We need five of these a year: a straight wall element, four studs long and one wide, for small gearboxes built on an 8 mm pitch.

Datum: middle of the foot, length along x.
- Below, studs of 4.86 × 1.7 mm enter at x = ±4 and ±12. Above, the next element, with a socket 4.8 mm wide, sits 9.6 mm up at the same places. Narrow elements may also lie across the wall, half a pitch off, on 3.16 mm pegs.
- Across the wall, at x = −8, 0 and 8 and 5.6 mm up, run 4.7 mm axles or snap pins. The pins' lips need a recess 6.2 mm wide and 0.8 mm deep at each face.
- Neighbouring walls stand at 8 mm pitch.

In the worst place a worm's 7.4 mm end ring pushes on the side face round a hole with 31 N at a motor stall. Outdoors, dry.

Five pieces a year can't carry a mould, so the beam is laser-sintered in PA12, lying on its side, and its three holes are reamed to 5.0 mm. A 4.7 mm axle then runs with 0.3 mm of play.

The outside is 31.8 × 7.8 mm, 0.1 mm short of the pitch on every side, so walls can stand next to each other. Side walls of 1.5 mm leave a 4.8 mm slot, which grips the 4.86 mm studs. Under each hole a 3.16 mm peg fills the gap between two studs.

A 6.8 mm boss round each hole ties the side walls together and gives the axle length to run in. The worm's ring bears only outside the 6.2 mm recess, on about 13 mm²: 31 / 13 = 2.4 MPa, which is little for nylon. The studs are hollow, with a 3.1 mm bore, so that the peg of a narrow element laid across the wall grips half a pitch off.

The model, in build123d:

```python
"""Beam 4."""

import math
from functools import cache
from build123d import *

P = 8.0  # pitch of studs and holes
PLATE = 3.2
BRICK = 3 * PLATE
PLAY = 0.1  # off each side of an element
GRIP = 0.06  # studs, pins and ribs are this much larger than their seats; the printer's offset is set to it on a trial build
WALL = 1.5
ROOF = 1.1
SOCKET = 4.8
STUD_D, STUD_H = SOCKET + GRIP, 1.7
STUD_PIN, STUD_BORE = 3.16, 3.1  # the pin under a narrow brick grips in a hollow stud
TUBE_D, TUBE_BORE = P * math.sqrt(2) - SOCKET, 4.6
HOLE_D, HOLE_Z = 5.0, 5.6  # a printed axle runs with 0.3 of play
HOLE_TOP = BRICK - HOLE_Z
CBORE_D, CBORE_H = 6.2, 0.8
AXLE_D = HOLE_D - 0.3
CROSS_W = 1.8
CROSS_D = AXLE_D - GRIP
HUB_D = 6.8
THICK = P - 2 * PLAY
LEAD_IN = 0.3
FOOT = (Align.CENTER, Align.CENTER, Align.MIN)
CUT = Mode.SUBTRACT


def grid(cols, rows, x=0.0, y=0.0):
    """Places on the stud pitch, centred on x, y."""
    return [(x + P * (i - (cols - 1) / 2), y + P * (j - (rows - 1) / 2)) for i in range(cols) for j in range(rows)]


def lifted(spots, z):
    return Locations(*[(x, y, z) for x, y in spots])


@cache
def cross_core(depth, beyond=1.0, play=0.0):
    """The room of a cross hole, along z about its middle; it has a lead-in at each mouth, and runs on beyond them."""
    def waisted(width):
        mouth = [(width / 2, depth / 2 - LEAD_IN), (width / 2 + LEAD_IN, depth / 2), (width / 2 + LEAD_IN, depth / 2 + beyond)]
        side = [(x, -z) for x, z in reversed(mouth)] + mouth
        return side + [(-x, -z) for x, z in side]

    with BuildPart(mode=Mode.PRIVATE) as core:
        with BuildSketch(Plane.XZ, Plane.YZ):
            Polygon(*waisted(CROSS_W + play), align=None)
        extrude(amount=P, both=True)
        with BuildSketch(Plane.XZ):
            Polygon(*waisted(CROSS_D + play), align=None)
            split(bisect_by=Plane.YZ)
        revolve(axis=Axis.Z, mode=Mode.INTERSECT)
    return core.part


@cache
def hole_core(length):
    """The room of a pin hole with a counterbore at each end, along z about its middle."""
    with BuildPart(mode=Mode.PRIVATE) as core:
        Cylinder(HOLE_D / 2, length)
        with Locations((0, 0, -length / 2), (0, 0, length / 2)):
            Cylinder(CBORE_D / 2, 2 * CBORE_H)
    return core.part


@cache
def stud(hollow=False):
    with BuildPart(mode=Mode.PRIVATE) as part:
        Cylinder(STUD_D / 2, STUD_H, align=FOOT)
        chamfer(part.edges().sort_by(Axis.Z)[-1], 0.15)
        if hollow:
            Cylinder(STUD_BORE / 2, STUD_H, align=FOOT, mode=CUT)
    return part.part


@cache
def tube(height, outside=TUBE_D, bore=TUBE_BORE):
    """A tube or pin under an element, which grips the studs round it."""
    with BuildPart(mode=Mode.PRIVATE) as part:
        Cylinder(outside / 2, height, align=FOOT)
        if bore:
            Cylinder(bore / 2, height, align=FOOT, mode=CUT)
    return part.part


@cache
def shell(cols, rows, height):
    """The four walls and the roof of a brick, open below."""
    length, width = cols * P - 2 * PLAY, rows * P - 2 * PLAY
    with BuildPart(mode=Mode.PRIVATE) as part:
        Box(length, width, height, align=FOOT)
        Box(length - 2 * WALL, width - 2 * WALL, height - ROOF, align=FOOT, mode=CUT)
    return part.part


@cache
def beam(cols, axle_hole=False):
    """A brick one stud wide with holes across it, between the studs."""
    holes = grid(cols - 1, 1)
    with BuildPart() as part:
        add(shell(cols, 1, BRICK))
        with BuildSketch(Plane.XZ):
            with Locations(*[(x, HOLE_Z) for x, _ in holes]):
                Circle(HUB_D / 2)
                Rectangle(HUB_D, HOLE_TOP - ROOF / 2, align=(Align.CENTER, Align.MIN))
        extrude(amount=(THICK - WALL) / 2, both=True)
        with lifted(holes, 0):
            add(tube(HOLE_Z - HOLE_D / 2, STUD_PIN, 0))
        with lifted(grid(cols, 1), BRICK):
            add(stud(True))
        with Locations(*[Location((x, 0, HOLE_Z), (90, 0, 0)) for x, _ in holes]):
            add(cross_core(THICK - PLAY) if axle_hole else hole_core(THICK), mode=CUT)
    return part.part


result = beam(4)
```
